An angle piece joins two drives in each shoulder of a humanoid robot, 200 a year: it is turned by the roll drive and carries the upper arm's twist drive. From the point where their axes cross (y rearward, z up, mm), the roll output faces rearward at y = 33 with six M4 on a 40 circle, and the twist output faces up at z = −68 with six M4 on a 34 circle; each has a 20 pilot 1.5 high and a 3 mm dowel on its screw circle, at z = 20 and y = −17. A cable loom 8 wide passes from one hollow output to the other, a ball-shaped cover of 54 radius, cut flat at y = 31.5, lies between them and stands still while the piece swings from 15° inward to 150° outward (for the inward swing it is notched from 30 toward the chest, behind y = 15 and below z = −37), and a cap is screwed on behind at x ±22, z 13 with M3. The stretched, loaded arm bends the piece with 39 N·m, a collision with up to 110, and the hand should barely sag.

Any give in the corner between the two faces is magnified at the hand, so I build for stiffness. The leg behind the roll output is 15 mm thick. Bending stiffness grows with the cube of thickness, so 7 mm would be about ten times softer. The floor over the twist output can stay at 7 mm, because a sloping haunch fills the corner, from 12 mm behind the twist axis up to z −51. With the arm hanging, its slope clears the ball cover by 6 mm. With the arm 15° inward, its end passes through the cover's notch, and only about 1 mm is left.

Strength then follows. At 110 N·m the leg, 76 mm wide, sees 110,000 / (76 × 15² / 6) = 39 MPa, and at most about 50 MPa across the screw holes and the cable groove. The floor is weaker: where the haunch starts, it would see 110,000 / (76 × 7² / 6) = 177 MPa, and about 200 MPa across the counterbores, if the steel output under it took no share. 7075-T6 yields at about 500 MPa, thick plate somewhat lower, so it holds.

I mill it from solid 7075-T6, from both edges, the inner and outer sides and the floor. The screws are sunk so deep that only 4 mm is clamped at the leg and 3 mm at the floor, which keeps them short. A groove 9 mm wide and 4.5 mm deep takes the loom down the leg's inner face.

The part in build123d (millimetres):

```python
"""Shoulder bracket. From the shoulder roll's output to the upper arm twist's. A thick leg and a haunch take the arm's bending about the pitch axis."""

import math
from types import SimpleNamespace as Sizes
from build123d import *

PITCH = {2: 0.4, 2.5: 0.45, 3: 0.5, 4: 0.7, 5: 0.8, 6: 1.0, 8: 1.25}
CLEARANCE = {2: 2.4, 2.5: 2.9, 3: 3.4, 4: 4.5, 5: 5.5, 6: 6.6, 8: 9}
COUNTERBORE = {2: 4.3, 2.5: 5, 3: 6.2, 4: 8, 5: 9.5, 6: 11, 8: 14.5}
REAMED = 0.02  # a dowel's slip hole over its size
LEAD = 0.4  # lead-in chamfer
BOARD = 1.6
UP = (Align.CENTER, Align.CENTER, Align.MIN)
DOWN = (Align.CENTER, Align.CENTER, Align.MAX)
PX = (1, 0, 0)
NX = (-1, 0, 0)
PY = (0, 1, 0)
PZ = (0, 0, 1)
NZ = (0, 0, -1)
SLAB_PLANES = {"x": (Plane.YZ, PX), "y": (Plane.XZ, PY), "z": (Plane.XY, PZ)}


def polar(radius, angle):
    return radius * math.cos(math.radians(angle)), radius * math.sin(math.radians(angle))


def circle_of(pcd, count, start=None):
    """Evenly spaced points; they straddle the x axis unless a start angle is given."""
    return [polar(pcd / 2, k * 360 / count + (180 / count if start is None else start)) for k in range(count)]


TAILS = {
    "XS": Sizes(name="XS", d=29, bore=0, tube=5, bearing=(8, 12, 3.5), grip=0.02, brake=0, guard=True, room=3.4, screw=2, pcd=20, socket=10,
                sensors=(0, 4.6), track=2.4, seal=(9, 2), core=0.4, lead_hole=0.85, leads=[(-6.9, -4.8), (0.2, -9), (-3.2, -9)]),
    "S": Sizes(name="S", d=39.5, bore=6, tube=8, bearing=(12, 18, 4), grip=0.02, brake=6.5, ohms=600, guard=True, room=4.4, screw=2, pcd=30, socket=14,
               sensors=(6.7, 9), magnet=(14, 1.5), track=2.4, seal=(15, 3), coil=(11.2, 7), core=0.6, lead_hole=0.85, leads=[(-8.7, -8.3), (2.5, 12.4), (-8.7, -11.8)]),
    "M": Sizes(name="M", d=54.5, bore=10, tube=12, bearing=(17, 26, 5), grip=0.03, brake=8, ohms=330, guard=False, room=4.9, screw=2.5, pcd=43, socket=18,
               sensors=(8.7, 11.2), magnet=(17.5, 3), track=3, seal=(18, 3), coil=(-17, -9), core=1, lead_hole=1.6, leads=[(4.2, -18.3), (-4.1, 19.3), (-13.1, 8.1)]),
    "L": Sizes(name="L", d=73.5, bore=18, tube=20, bearing=(25, 37, 7), grip=0.04, brake=10, ohms=200, guard=False, room=6.4, screw=3, pcd=61, socket=24,
               sensors=(12.7, 15.4), magnet=(25, 6), track=3, seal=(26, 4), coil=(-27, -9), core=1.2, lead_hole=1.75, leads=[(-17.1, 11.5), (-1, 28.2), (-11.2, -19.8)]),
}
TAIL_WALL = 1.5
SENSOR_ROOM = 3.5
MAGNET_SEAT = 2.5
RING_FACE, RING_GAP = 2, 0.5  # how far the magnet ring stands out of the brake, and its gap to the rotor shaft's end
PILOT_HEIGHT = 1.5
SHOULDER_LENGTH = 1.5
LIP = 1


def shaft_end(t):
    """How far the rotor shaft reaches behind the housing."""
    return t.brake + RING_FACE - t.magnet[1] - RING_GAP if t.brake else MAGNET_SEAT


def module(d, tail, nose, flange, mount, output, gear, motor, housing, rating, brake=None, cup=0):
    """nose: diameter, length. flange: the reducer's and the housing's thickness. mount: circle, screw, count.
    output: diameter, bearing width, pilot, circle, screw, count, dowel. gear: size, ratio.
    motor: diameter, stack, end winding, air gap diameter, rotor bore, N m. rating: rated and peak, the gear's or 70 % of the motor's through it, whichever is less.
    brake: its name, and N m; 
    The gears are of the flat type with a short cup, unless cup makes it so much longer."""
    m = Sizes(d=d, name=f"{d} long" if cup else d, tail=TAILS[tail], housing=housing, bearing=TAILS[tail].bearing, brake=brake, cup=cup)
    (m.nose, m.nose_length), (m.flange, m.housing_flange), (m.pcd, m.screw, m.screws), (m.size, m.ratio) = nose, flange, mount, gear
    m.out, m.out_width, m.pilot, m.out_pcd, m.out_screw, m.out_screws, m.dowel = output
    (m.motor, m.stack, m.winding, m.air, m.rotor_bore, m.torque), (m.rated, m.peak) = motor, rating
    m.nose_length += cup
    m.teeth = 2.54 * m.size  # pitch diameter
    m.plate = m.motor + 4
    m.z_gear = -m.nose_length - m.flange
    m.z_seal = -m.out_width - cup - 1.9 - m.tail.seal[1]
    m.z_seat = m.z_gear - m.housing_flange
    m.z_stack = m.z_gear - m.bearing[2] - SHOULDER_LENGTH - m.stack
    m.z_floor = m.z_stack - m.winding - 0.5
    m.z_tail = m.z_floor - m.bearing[2] - LIP
    m.z_shaft = m.z_tail - shaft_end(m.tail)
    m.z_board = m.z_tail - (m.tail.brake or MAGNET_SEAT) - SENSOR_ROOM - BOARD
    m.z_end = m.z_board - m.tail.room - TAIL_WALL
    m.mount_points, m.out_points = circle_of(m.pcd, m.screws), circle_of(m.out_pcd, m.out_screws)
    m.own_points, m.dowel_point = circle_of(m.pcd, 2, 0), [(-m.out_pcd / 2, 0)]
    m.flat = module(d, tail, nose, flange, mount, output, gear, motor, housing, rating) if cup else m  # whose motor it shares
    return m


M70 = module(70, "M", (56, 14), (6, 4), (63, 3, 6), (44, 8, 20, 34, 4, 6, 3), (17, 120), (50, 8, 4, 35, 26, 0.25), 55, (16, 37), ("M 70", 0.25))
M80 = module(80, "M", (65, 16), (7, 4), (73, 3, 8), (52, 9, 20, 40, 4, 6, 3), (20, 120), (60, 10, 4, 43, 33, 0.5), 65, (28, 60), ("M", 0.45))
J2_FACE = 33
J3_FACE = -68
BRACKET_R, BRACKET_T, BRACKET_FLOOR, CAP_SCREWS = 38, 15, 7, [(-22, 13), (22, 13)]
BRACKET_HAUNCH = (12, -51, 6.5)
BRACKET_GRIP = 4
ARM_WAY, SHOULDER_WAY = (5, 4.5), 9  # width and depth of a cable groove, and its width above the elbow


def frame(origin, z, x=None):
    """A place whose z axis points along z."""
    return Location(Plane(origin, x_dir=x or (PY if abs(z[0]) > 0.9 else PX), z_dir=z))


def outline(points, plane=Plane.XY):
    """A face through (x, y) or (x, y, corner radius)."""
    with BuildSketch(plane, mode=Mode.PRIVATE) as sketch:
        area = sum(a[0] * b[1] - a[1] * b[0] for a, b in zip(points, [*points[1:], points[0]]))
        Polygon(*[p[:2] for p in (points if area > 0 else points[::-1])], align=None)
        for p in points:
            if len(p) > 2 and p[2]:
                fillet(sketch.vertices().sort_by_distance((*p[:2], 0))[0], p[2])
    return sketch.sketch


def slab(points, axis, start, end, mode=Mode.ADD):
    """Extrudes an outline along "x" (points are y, z), "y" (x, z) or "z" (x, y) from start to end."""
    plane, way = SLAB_PLANES[axis]
    return extrude(outline(points, plane.offset(start * plane.z_dir.dot(Vector(way)))), end - start, dir=way, mode=mode)


def boss(place, d, height, points=((0, 0),), mode=Mode.ADD):
    """Cylinders that stand on a face."""
    with Locations(*[place * Pos(*p) for p in points]):
        return Cylinder(d / 2, height, align=UP, mode=mode)


def holes(place, d, depth, points=((0, 0),)):
    """Holes that go into a face."""
    with Locations(*[place * Pos(*p) for p in points]):
        Cylinder(d / 2, depth, align=DOWN, mode=Mode.SUBTRACT)


def bore(place, d, depth, points=((0, 0),)):
    """Seats with a lead-in chamfer."""
    holes(place, d, depth, points)
    with Locations(*[place * Pos(*p) for p in points]):
        Cone(d / 2, d / 2 + LEAD, LEAD, align=DOWN, mode=Mode.SUBTRACT)


def tapped(place, d, points=((0, 0),), depth=None):
    holes(place, d, depth or 2 * d + 3.5 * PITCH[d], points)


def screw_holes(place, d, depth, points=((0, 0),), sunk=0):
    holes(place, CLEARANCE[d], depth, points)
    if sunk:
        holes(place, COUNTERBORE[d], sunk, points)


def along_y(y, way=PY):
    """A face square to y on which points are given as (x, z)."""
    return frame((0, y, 0), way, PX)


def on_y(points, way=PY):
    return [(x, -z * way[1]) for x, z in points]


def level(z, way=PZ):
    return frame((0, 0, z), way, PX)


def output_holes(m, place, thickness, sunk=0, blind=0):
    """Pilot, dowel and screw holes of the link that a module turns; place is the output face."""
    inward = place * Rot(180, 0, 0)
    bore(inward, m.pilot, blind or thickness)
    holes(inward, m.dowel + REAMED, PILOT_HEIGHT + 2, m.dowel_point)
    screw_holes(place * Pos(0, 0, thickness), m.out_screw, thickness, m.out_points, sunk)


J2 = frame((0, J2_FACE, 0), PY, NX), frame((0, J2_FACE, 0), PY, NZ)
J3 = frame((0, 0, J3_FACE), PZ, NX), frame((0, 0, J3_FACE), PZ, PY)


def cable_groove(place, length, depth=ARM_WAY[1], start=0, width=ARM_WAY[0]):
    """A groove in the face that lies on a module's output."""
    with BuildSketch(Plane(place)) as slot:
        with Locations(((start + length) / 2, 0)):
            SlotCenterToCenter(length - start, width)
    extrude(slot.sketch, depth, mode=Mode.SUBTRACT)


back, floor, (toe, knee, blend) = J2_FACE + BRACKET_T, J3_FACE + BRACKET_FLOOR, BRACKET_HAUNCH
with BuildPart() as bracket:
    boss(along_y(J2_FACE), 2 * BRACKET_R, BRACKET_T)
    boss(level(J3_FACE), 2 * BRACKET_R, BRACKET_FLOOR)
    slab([(0, J3_FACE), (back, J3_FACE), (back, 0), (J2_FACE, 0), (J2_FACE, knee, blend), (toe, floor, blend), (0, floor)], "x", -BRACKET_R, BRACKET_R)
    output_holes(M80, J2[1], BRACKET_T, BRACKET_T - BRACKET_GRIP, blind=6)
    output_holes(M70, J3[1], knee - J3_FACE, knee - J3_FACE - BRACKET_FLOOR + M70.out_screw)
    cable_groove(J2[1] * Pos(0, 0, -3), 45.5, ARM_WAY[1] + 3, width=SHOULDER_WAY)
    tapped(along_y(back), 3, on_y(CAP_SCREWS))

result = bracket.part
```
